- Holds the socket for a welder's return lead at the side of a welding positioner, and shields its live back.
- Datum: the outer face of an insulating block, at the socket's height. The bracket bolts to that face with two M5 screws at ±15 mm in height, 11 mm in front of the socket panel's face.
- Socket: faces forward, axis 56 mm out from the block. It needs a 26 mm hole with two side notches, 32 mm across and 4 mm high, against turning. Its collar is 40 mm across.
- Behind the panel, socket and terminal bolt reach 39 mm back. The cable hangs straight down.
- Spatter and tools fall from above and knock from outside.
- The lead is pushed in, twisted and tugged.
- 1,000 a year.

One folded sheet does both jobs: it holds the socket and hoods the terminal behind it. The front panel is 50 mm high, which leaves 2.5 mm between the 40 mm collar and the roof, and reaches 90 mm out from the block.

From its inner edge a leg folds forward onto the block, with two 5.5 mm holes. From its top and outer edges, a roof and a side wall fold rearward to a depth of 62 mm, 23 mm past the terminal bolt. The underside stays open for the cable.

The notched 26 mm hole stops the socket from turning when the lead's pin is twisted home.

S355 sheet 2.5 mm thick stands the knocks. It is laser-cut and folded with one 2.5 mm inner radius throughout. A relief slot at the roof's inner end keeps that fold from tearing into the panel.

CAD program (build123d, mm):

```python
"""Socket bracket."""

from build123d import *

BRACKET_T = 2.5
BRACKET_W = 90
BRACKET_H = 50
BRACKET_D = 62
ROOF_W = 62
BRACKET_HOLES = [(-11, -15), (-11, 15)]
SOCKET_X = -56
SOCKET_HOLE = 26
CUT = Mode.SUBTRACT
X, Y, Z = Vector(1, 0, 0), Vector(0, 1, 0), Vector(0, 0, 1)


def at(x, y, z, way):
    """A place whose z axis points this way."""
    return Plane((x, y, z), x_dir=Y if way.X else X, z_dir=way).location


def flange(root, out, up, width, reach, t):
    """A square bend of inner radius t that starts at root on the outer skin, and its leg."""
    with BuildPart() as p:
        with BuildSketch(Plane(root, x_dir=out, z_dir=out.cross(up))):
            with Locations((0, 2 * t)):
                Circle(2 * t)
                Circle(t, mode=CUT)
            Rectangle(2 * t, 2 * t, align=Align.MIN, mode=Mode.INTERSECT)
            with Locations((t, 2 * t)):
                Rectangle(t, reach - 2 * t, align=Align.MIN)
        extrude(amount=width / 2, both=True)
    return p.part


t, bend = BRACKET_T, 2 * BRACKET_T
roof_x, top = ROOF_W / 2 + bend - BRACKET_W, BRACKET_H / 2
with BuildPart() as p:
    with BuildSketch(Plane.XZ):
        with Locations((-BRACKET_W / 2, 0)):
            Rectangle(BRACKET_W - 2 * bend, BRACKET_H)
        with Locations((roof_x, top)):
            Rectangle(ROOF_W, 2 * bend, mode=CUT)
        with Locations((roof_x + (ROOF_W + t) / 2, top)):
            SlotCenterToCenter(2 * bend + 1, t, rotation=90, mode=CUT)
        with Locations((SOCKET_X, 0)):
            Circle(SOCKET_HOLE / 2, mode=CUT)
            Rectangle(SOCKET_HOLE + 6, 4, mode=CUT)  # keys the socket
    extrude(amount=-t)
    add(flange((roof_x, 0, top - bend), Z, Y, ROOF_W, BRACKET_D, t))
    add(flange((bend - BRACKET_W, 0, -t), -X, Y, BRACKET_H - bend, BRACKET_D, t))
    with Locations((-BRACKET_W, BRACKET_D, 0)):
        Box(t, BRACKET_D - bend - 1, BRACKET_H, align=(Align.MIN, Align.MAX, Align.CENTER))
    with Locations((t + 0.3 - BRACKET_W, BRACKET_D, top)):
        Box(bend, BRACKET_D - bend - 1, t, align=(Align.MIN, Align.MAX, Align.MAX))
    add(flange((-bend, t, 0), X, -Y, BRACKET_H, 21, t))
    with Locations(at(0, 0, 0, X)), Locations(BRACKET_HOLES):
        Hole(2.75, t)

result = p.part
```
